This is the ring a user turns to fasten a detachable drone leg. It rides loose on the leg and pulls the leg's plug into a socket. Heights are from the socket's mouth, toward the body positive.

- Socket: aluminium, with an outside thread 27 x 1.5 mm, from 0 to 15 mm.
- Plug: flange 24.8 mm across, tapering to 24.6 mm at its underside, which lies at -3 mm. You push there.
- Leg tube below the flange: 22 mm outside. Your ring must slide along it.
- An O-ring, 24 x 1.5 mm, sits round the flange and should drag in your bore so that vibration cannot undo the ring.

The user tightens it with about 1 N m, bare-handed or in gloves, often wet and gritty. Landing loads go through plug and socket. The body of the socket widens beyond 17 mm. Volume: 20,000 a year.

One newton metre on a 27 mm thread gives roughly 1 / (0.2 x 0.027) = 185 N of pull. That is easy work for PA6-GF30, which also runs on a metal thread without seizing. The ring is moulded close to size, then bored and threaded, which keeps an unscrewing core out of the mould and the O-ring's bore true.

The 27 mm bore runs from the shoulder at -3 mm to 13 mm, short of the widening socket. Its lower end surrounds the flange, where the O-ring is squeezed from about 27.7 to 27 mm and so drags.

The shoulder reaches in to 22.4 mm, and to 22.5 mm at its upper face, clear of the tube. Between there and the flange's edge it bears on nearly 80 mm², about 2.4 MPa.

Outside, the ring is 32 mm across and 20 mm long, with 12 shallow flutes for a gloved grip. The flutes and the outside are drafted along the axis, so the mould opens straight.

CAD program (build123d, mm):

```python
"""Leg collar. With stock: the moulding, before it is bored and threaded."""

import math
from build123d import *

CUT = Mode.SUBTRACT
DRAFT, DIE_DRAFT, FINE_DRAFT = (math.tan(math.radians(a)) for a in (1, 1.5, 0.6))
STRUT_D = 22
PLUG_FLANGE = 3
LEG_THREAD = 27
COLLAR_TOP = 13


def across(axis, level):
    return {"x": Plane.YZ.offset(level), "y": Plane.XZ.offset(-level), "z": Plane.XY.offset(level)}[axis]


def outline(points, inset=0.0, r=0.0):
    """A sketch outline moved in by inset, with corners of radius r or of a point's third number."""
    corners = [Vector(p[0], p[1]) for p in points]
    hand = math.copysign(1, sum(a.cross(b).Z for a, b in zip(corners, corners[1:] + corners[:1])))
    arcs = []
    for k, (p, corner) in enumerate(zip(points, corners)):
        u, v = (corner - corners[k - 1]).normalized(), (corners[(k + 1) % len(corners)] - corner).normalized()
        turn = hand * math.atan2(u.cross(v).Z, u.dot(v))
        corner = corner + Vector(0, 0, hand).cross(u + v) * (inset / (1 + u.dot(v)))
        radius = p[2] if len(p) > 2 else r
        radius = radius and max(radius - math.copysign(1, turn) * inset, 0.5)
        run = radius * abs(math.tan(turn / 2))
        arcs.append((corner - u * run, corner + (v - u).normalized() * (radius / math.cos(turn / 2) - radius), corner + v * run) if radius else (corner,))
    edges = []
    for arc, following in zip(arcs, arcs[1:] + arcs[:1]):
        edges += [Edge.make_three_point_arc(*arc)] if len(arc) > 1 else []
        edges.append(Edge.make_line(arc[-1], following[0]))
    return Wire(edges)


def lofted(sections, r=0.0, axis="z", mode=Mode.ADD):
    """A ruled loft through sections (level, outline, inset)."""
    add(Solid.make_loft([across(axis, level) * outline(points, inset, r) for level, points, inset in sections], ruled=True), mode=mode)


def stepped(points, levels, r=0.0, axis="z", mode=Mode.ADD):
    """One outline through levels (level, inset): draft and chamfers."""
    lofted([(level, points, inset) for level, inset in levels], r, axis, mode)


def pad(points, start, end, draft=0.0, r=0.0, axis="z", mode=Mode.ADD):
    """An extrusion that narrows by its draft from start to end."""
    stepped(points, [(start, 0), (end, draft * abs(end - start))], r, axis, mode)


def revolved(profile):
    return Solid.revolve(Plane.XZ * Face(outline(profile)), 360, Axis.Z)


def turned(profile, spots=((0, 0),), axis="z", mode=Mode.ADD):
    """A revolved profile (radius, level) at each spot."""
    lay = {"x": Rot(Y=90), "y": Rot(X=-90), "z": Rot()}[axis]
    solid = revolved(profile)
    add([Pos(across(axis, 0).from_local_coords(tuple(spot))) * lay * solid for spot in spots], mode=mode)


stock = 0.0

lip, bore = -PLUG_FLANGE, LEG_THREAD / 2 - stock
with BuildPart() as collar:
    turned([(STRUT_D / 2 + 0.2, lip - 4), (14, lip - 4), (16.2, lip), (15.9, COLLAR_TOP - 1), (15, COLLAR_TOP), (bore + stock / 6, COLLAR_TOP), (bore, lip), (STRUT_D / 2 + 0.25, lip)])
    with PolarLocations(0, 12, 15):
        pad([(15.4, -1.2), (17, -2.4), (17, 2.4), (15.4, 1.2)], lip + 2, 16, -DRAFT, mode=CUT)

result = collar.part
```
